Between the front end of a servo motor's stator stack and its coils, something must insulate the iron and hold the wire in place; 50,000 are needed a year. The stack has twelve teeth, 30° apart and 3.6 mm wide, from 16.5 mm radius out to a yoke at 24 mm, round a 31 mm bore in which the rotor turns. Three 1.2 mm holes lie at 25.3 mm radius on tooth centre lines, 120° apart. A needle winds 50 turns of 0.53 mm wire round each tooth, over 0.2 mm slot liners on its flanks; the coil builds up 3.1 mm at the yoke and 1.1 mm at the tip. The housing round it has a 52 mm bore, and ahead of the stack there is 15 mm of room outside 23 mm radius, and 5 mm inside it. The winding may reach 155 °C and is later potted.

It must stand 155 °C and the pull of the wire in thin sections, so I mould it in PPS with 40% glass. A 2.4 mm floor covers the yoke and each tooth. Its beds are 3.6 mm wide, flush with the iron, and their top edges are bevelled by 0.4 mm so that the first turns don't bend over a sharp corner.

Each bed has a cheek at either end, 6 mm wide and 4.1 mm high. At the tip that is enough, as the coil stands only 3.5 mm above the iron there. At the yoke it reaches 5.5 mm, so a post 1.8 mm wide goes on to 5.7 mm and backs the outer turns.

Three 1 mm pegs locate it in the stack's holes. The rim is 51.8 mm across, which leaves 0.1 mm to the housing. A gate's stub would foul there, so the rim has a flat 0.5 mm deep for it.

The part in CadQuery (millimetres):

```python
"""Front insulator. It fits inside the housing's 52 mm bore; a flat on its rim sinks the gate."""

import cadquery as cq

DRAFT = 0.55  # degrees, on the cheeks at the teeth's tips
SLOTS = 12
STATOR_BORE = 31
TOOTH_W = 3.6
TIP_Y = 16.5
YOKE_Y = 24
PEG_R, PEG_D, PEG_H, PEGS = 25.3, 1, 1.5, 3
LINER_T = 0.2
INSULATOR_D, INSULATOR_FLOOR, INSULATOR_H, CHEEK_W, CHEEK_H, POST_W = 51.8, 2.4, 5.7, 6, 4.1, 1.8
GATE_FLAT_Y = 25.4
COIL_BEND_R = 0.6


def insulator_tooth():
    """What stands on one tooth of an insulator: the bed of the coil, its two cheeks, and a post that backs the outer turns."""
    bevel = COIL_BEND_R - LINER_T
    x = TOOTH_W / 2
    tooth = (
        cq.Workplane("XZ", origin=(0, TIP_Y - 0.4, 0))
        .polyline([(-x, 0), (x, 0), (x, INSULATOR_FLOOR - bevel), (x - bevel, INSULATOR_FLOOR), (bevel - x, INSULATOR_FLOOR), (-x, INSULATOR_FLOOR - bevel)])
        .close()
        .extrude(TIP_Y - YOKE_Y - 0.8)
    )
    tip_t = TIP_Y - STATOR_BORE / 2 - 0.1
    tooth = tooth.union(
        cq.Workplane("XY")
        .center(0, TIP_Y - tip_t / 2)
        .rect(CHEEK_W, tip_t)
        .extrude(CHEEK_H, taper=DRAFT)
    )
    for width, z, top in ((CHEEK_W, INSULATOR_FLOOR, CHEEK_H), (POST_W, CHEEK_H, INSULATOR_H)):
        tooth = tooth.union(
            cq.Workplane("XY", origin=(0, YOKE_Y, z))
            .box(width, 1.7, top - z, centered=(True, False, False))
        )
    return tooth


def insulator(diameter):
    """A ring on the yoke, with its twelve teeth and the pegs that locate it on the stack."""
    tooth = insulator_tooth()
    opening = (
        cq.Workplane("XY")
        .polygon(SLOTS, 2 * YOKE_Y, circumscribed=True)
        .extrude(INSULATOR_FLOOR)
    )
    body = cq.Workplane("XY").circle(diameter / 2).extrude(INSULATOR_FLOOR).cut(opening)
    for i in range(SLOTS):
        body = body.union(tooth.rotate((0, 0, 0), (0, 0, 1), i * 360 / SLOTS))
    pegs = (
        cq.Workplane("XY")
        .polarArray(PEG_R, 90, 360, PEGS)
        .circle(PEG_D / 2)
        .extrude(-PEG_H)
    )
    return body.union(pegs)


ring = insulator(INSULATOR_D)
beyond_flat = (
    cq.Workplane("XZ")
    .workplane(offset=GATE_FLAT_Y)
    .rect(INSULATOR_D, INSULATOR_D)
    .extrude(INSULATOR_D)
)

result = ring.cut(beyond_flat)
```
